- Ends the travel of a screw-driven carriage at each screw support; 2,000 a year, two in each stage.
- Worst load: 5.1 kN from a stalled motor.
- Datum: screw axis and the support's inner face.
- Support face: 60 wide, down to the floor and beyond. Floor: 21 below the axis, 64 wide, with M4 threads 7 from the support at ±25.5.
- Screw: 16 across.
- What arrives: at one end a nut flange, 48 wide and 40 high, with screw heads 8.5 across and 3.5 high at 13.4 down and ±13.4 sideways; at the other a flat block, 40 wide.
- Runner blocks run 12.4 ahead of the flange, 0.5 above the axis and from 25 sideways. They mustn't hit the support.
- A bought buffer, 10 across and 8 long with an M4 stud, softens the last 2 mm.

Runner blocks lead the flange by 12.4, so the stop must hold it further off than that: 14 leaves them 1.6. Its top lies 1 below the axis, and they pass 1.5 above it.

The block is 62 wide and 20 high, sawn from 6061-T6 flat bar and milled. A notch 19 wide clears the screw. It rests against the support, so the blow goes straight through it and the two M4 screws only hold it in place.

A recess 6 deep and 40 wide holds the 8 mm buffer, which stands 2 proud, and also swallows the flange's lower screw heads. The metal left beside the notch takes the hard landing. The flat block touches the smaller area, 165 mm²: 5,100 / 165 = 31 MPa, well within this alloy. The same shape serves both ends.

The part in OpenSCAD (millimetres):

```openscad
// Stop block. On the screw's axis z, from the face that lies on its support; y is up.

$fn = 96;
eps = 0.01;

// M4 screws
CLEARANCE = 4.5;
COUNTERBORE = 8;
AXIS_H = 33;
FLOOR_H = 12;
STOP_W = 62;
STOP_L = 14;
STOP_T = 20;
STOP_FOOT = AXIS_H - FLOOR_H;
STOP_TOP = STOP_T - STOP_FOOT;  // about the axis; the runner blocks pass over it
STOP_NOTCH_W = 19;  // for the screw
BUFFER_L = 8;
BUFFER_GIVE = 2;
BUFFER_DROP = 14.5;
// for the buffer and the heads of the lower flange screws
RECESS_W = 40;
RECESS_DROP = 8;
RECESS_R = 6.5;
RECESS_DEPTH = BUFFER_L - BUFFER_GIVE;
STOP_SCREW_SPAN = 51;
STOP_SINK = 10;

// Two places, size apart, about the middle.
function both(size) = [-size / 2, size / 2];

module hole(d, depth) {
    translate([0, 0, -depth])
        cylinder(d = d, h = depth + eps);
}

module screw_hole(sink, through) {
    hole(CLEARANCE, through + eps);
    hole(COUNTERBORE, sink);
}

module recess() {
    translate([0, 0, STOP_L - RECESS_DEPTH])
        linear_extrude(RECESS_DEPTH + eps)
            offset(r = RECESS_R)
                offset(delta = -RECESS_R)
                    translate([-RECESS_W / 2, -RECESS_DROP - 2 * STOP_T])
                        square([RECESS_W, 2 * STOP_T]);
}

difference() {
    translate([-STOP_W / 2, STOP_TOP - STOP_T, 0])
        cube([STOP_W, STOP_T, STOP_L]);

    translate([-STOP_NOTCH_W / 2, -STOP_NOTCH_W / 2, -eps])
        cube([STOP_NOTCH_W, STOP_NOTCH_W, STOP_L + 2 * eps]);

    recess();

    translate([0, -BUFFER_DROP, STOP_L - RECESS_DEPTH])
        hole(4, STOP_L - RECESS_DEPTH + eps);

    for (x = both(STOP_SCREW_SPAN))
        translate([x, STOP_TOP, STOP_L / 2])
            rotate([-90, 0, 0])
                screw_hole(STOP_SINK, STOP_T);
}
```
